- Holds the vertical guide rail of a piston drive, hanging from a horizontal plate.
- x 0 is the rail's centre line, y 0 its mounting face (rearward positive), z 0 the plate's underside.
- Plate: two M5 screws come down through it at x ±25, y 5, and reach 8 mm below it.
- Rail: 15 mm wide, 110 mm long, from z −115 to −5; M3 screws at z −20, −60, −100. It must stand parallel to the pistons. Its block runs 4 mm clear of the mounting face.
- Room: x ±57, y up to 13, z down to −117.
- The drive screw turns 50 mm in front of the mounting face. Its thrust is in line with the pistons, so the rail takes mainly the screw's torque, up to 0.9 N m about the vertical.
- One per machine, 200 machines a year.

Torque about the vertical is the load that counts, and the part is held only at its top. A plate 70 mm wide and 10 mm thick twists by 900 x 115 / (26,000 x 23,300) = 0.00017 rad, about 0.01 mm at 60 mm radius. That is small enough, and 10 mm leaves 3 mm free behind.

Aluminium 6061-T6, milled and anodised. Three screws in clearance holes would not set a rail straight, so the front face has a step 1.5 mm high along x −7.5 and the rail is pushed against it before tightening. The step stays 2.5 mm below the running block.

The M5 threads go into the top edge, in the middle of the thickness. The rail's M3 threads go right through, which makes them easy to tap and clean. The plate ends level with the rail, 2 mm above the limit.

CAD program (OpenSCAD, mm):

```openscad
// Hanger.

$fn = 96;

PITCH_5 = 0.8;
PLATE = 12;
LIP = 1.5;  // the rail is pushed against a milled edge of this height, which sets it straight
ARM_TOP = 435;
PUMP_RAIL = 110;
PUMP_RAIL_Z = 375;
HANGER_T = 10;
HANGER_W = 70;
RAIL_W = 15;
PUMP_HOLES = [-40, 0, 40];
HANGER_SCREW_X = 25;
HANGER_SCREW_L = 20;
PUMP_RAIL_SCREW = 3;

height = ARM_TOP - PUMP_RAIL_Z + PUMP_RAIL / 2;
eps = 0.01;

// A hole that opens upward at z = 0
module drill(d, depth) {
    translate([0, 0, -depth])
        cylinder(d = d, h = depth + eps);
}

module tap(m, pitch, depth) {
    drill(m, depth);
    drill(m - pitch, depth + 3 * pitch);
}

difference() {
    translate([0, 0, -height])
        linear_extrude(height)
            polygon([
                [-HANGER_W / 2, -LIP],
                [-RAIL_W / 2, -LIP],  // the rail lies against this edge
                [-RAIL_W / 2, 0],
                [HANGER_W / 2, 0],
                [HANGER_W / 2, HANGER_T],
                [-HANGER_W / 2, HANGER_T]
            ]);

    // Hanger screw
    for (x = [-HANGER_SCREW_X, HANGER_SCREW_X])
        translate([x, HANGER_T / 2, 0])
            tap(5, PITCH_5, HANGER_SCREW_L - PLATE + 2 * PITCH_5);

    // Pump rail screw
    for (z = PUMP_HOLES)
        translate([0, -eps, PUMP_RAIL_Z - ARM_TOP + z])
            rotate([-90, 0, 0])
                cylinder(d = PUMP_RAIL_SCREW, h = HANGER_T + 2 * eps);
}
```
